Please design the light-coloured outer skin of a cabinet door; 150 a year.

Datum: the steel leaf's front face, bottom edge and hinge-side edge. The leaf is 516 mm wide and 667 mm high. Its window begins 101 mm from the hinge edge at height 91, slants to 143 mm at height 509, and runs on to the free edge. A dark border of leaf should stay visible round it.

The cabinet's end cover beside the door sets the profile to continue: front 2 mm ahead of the leaf, top at height 721, 35 mm radius between them. The top runs back to 42 mm behind the leaf's face.

Users open the door at the top of its free edge, against 38 N. An angle on the leaf's top forms the back of a finger pocket there, 158 mm long, its wall 40 mm behind the leaf's face. No visible screws.

The profile is a flat front, one large bend and a short top, so a single sheet does it: 2 mm aluminium, laser-cut, rolled to the 35 mm radius and powder coated. Two millimetres is also the step to the leaf, so the skin lies flat on it and is bonded, with no screws.

I cut away the front below height 596, except for a stile at the hinge side that widens upward from 73 mm. That leaves 22 to 37 mm of dark leaf beside the window. The inner corner has an 85 mm radius.

For the fingers, the top and the upper part of the bend are removed over the last 160 mm. The remaining edge stands 34 mm above the leaf and takes the pull: 38 x 34 / (160 x 2² / 6) = 12 MPa, little for 5052.

The part in FreeCAD (millimetres):

```python
"""Outer skin of a cabinet door, drawn in the whole cabinet's coordinates: x runs from the hinge side to the free edge, y to the rear, z up.

The leaf's hinge-side edge lies at x = -933.5, its front face at y = -398 and its bottom edge at z = 118.6.
"""

import FreeCAD as App
import Part
from FreeCAD import Vector
from math import cos, radians, sin

SEAM = 935
FRONT = -400
CORNER = 35
SKIN = 2
GAP = 3
CABINET_BOTTOM = 30
CABINET_TOP = 840
EDGE = SEAM - GAP / 2  # covers end here
SILL_HIGH = 80
FRAME_BOTTOM = CABINET_BOTTOM + SKIN
FLOOR_THICK = 5
SILL_TOP = FRAME_BOTTOM + SILL_HIGH
FLOOR = SILL_TOP + FLOOR_THICK
PLINTH_X = 860
LEAF_FLANGE = 42
LEAF_BOTTOM = FLOOR + 1.6
TRIM_Z = 715
GRIP = 160


def polar(centre, radius, angle):
    return centre[0] + radius * cos(radians(angle)), centre[1] + radius * sin(radians(angle))


edge, free = -EDGE, -416 - GAP / 2  # hinged edge, free edge
centre = (FRONT + CORNER, CABINET_TOP - CORNER)

# Folded sheet, drawn across its length
back = FRONT + SKIN + LEAF_FLANGE
inside = FRONT + SKIN
p1 = Vector(edge, back, CABINET_TOP)
p2 = Vector(edge, centre[0], CABINET_TOP)
p3 = Vector(edge, FRONT, centre[1])
p4 = Vector(edge, FRONT, LEAF_BOTTOM)
p5 = Vector(edge, inside, LEAF_BOTTOM)
p6 = Vector(edge, inside, centre[1])
p7 = Vector(edge, centre[0], CABINET_TOP - SKIN)
p8 = Vector(edge, back, CABINET_TOP - SKIN)
outer_mid = Vector(edge, *polar(centre, CORNER, 135))
inner_mid = Vector(edge, *polar(centre, CORNER - SKIN, 135))
profile = Part.Wire([
    Part.LineSegment(p1, p2).toShape(),
    Part.Arc(p2, outer_mid, p3).toShape(),
    Part.LineSegment(p3, p4).toShape(),
    Part.LineSegment(p4, p5).toShape(),
    Part.LineSegment(p5, p6).toShape(),
    Part.Arc(p6, inner_mid, p7).toShape(),
    Part.LineSegment(p7, p8).toShape(),
    Part.LineSegment(p8, p1).toShape(),
])
trim = Part.Face(profile).extrude(Vector(free - edge, 0, 0))

# Opening in the front, with one rounded upper corner
y = FRONT - SKIN
corners = [(-PLINTH_X, LEAF_BOTTOM), (-822, TRIM_Z), (0, TRIM_Z), (0, LEAF_BOTTOM), (-PLINTH_X, LEAF_BOTTOM)]
opening = Part.Face(Part.makePolygon([Vector(x, y, z) for x, z in corners])).extrude(Vector(0, 3 * SKIN, 0))
upper = Vector(-822, FRONT + SKIN / 2, TRIM_Z)
opening = opening.makeFillet(85, [e for e in opening.Edges if e.CenterOfMass.distanceToPoint(upper) < 0.01])

# Grip recess, square to the rounded edge at 155 degrees
y, z = polar(centre, CORNER, 155)
grip = Part.makeBox(2 * GRIP, 80, 70, Vector(free - GRIP, 0, -60))
grip = grip.makeFillet(10, [e for e in grip.Edges if abs(e.BoundBox.ZLength - 70) < 0.01])
grip.Placement = App.Placement(Vector(0, y, z), App.Rotation(Vector(1, 0, 0), 155 - 90))

result = trim.cut(opening).cut(grip).removeSplitter()
Part.show(result)
```
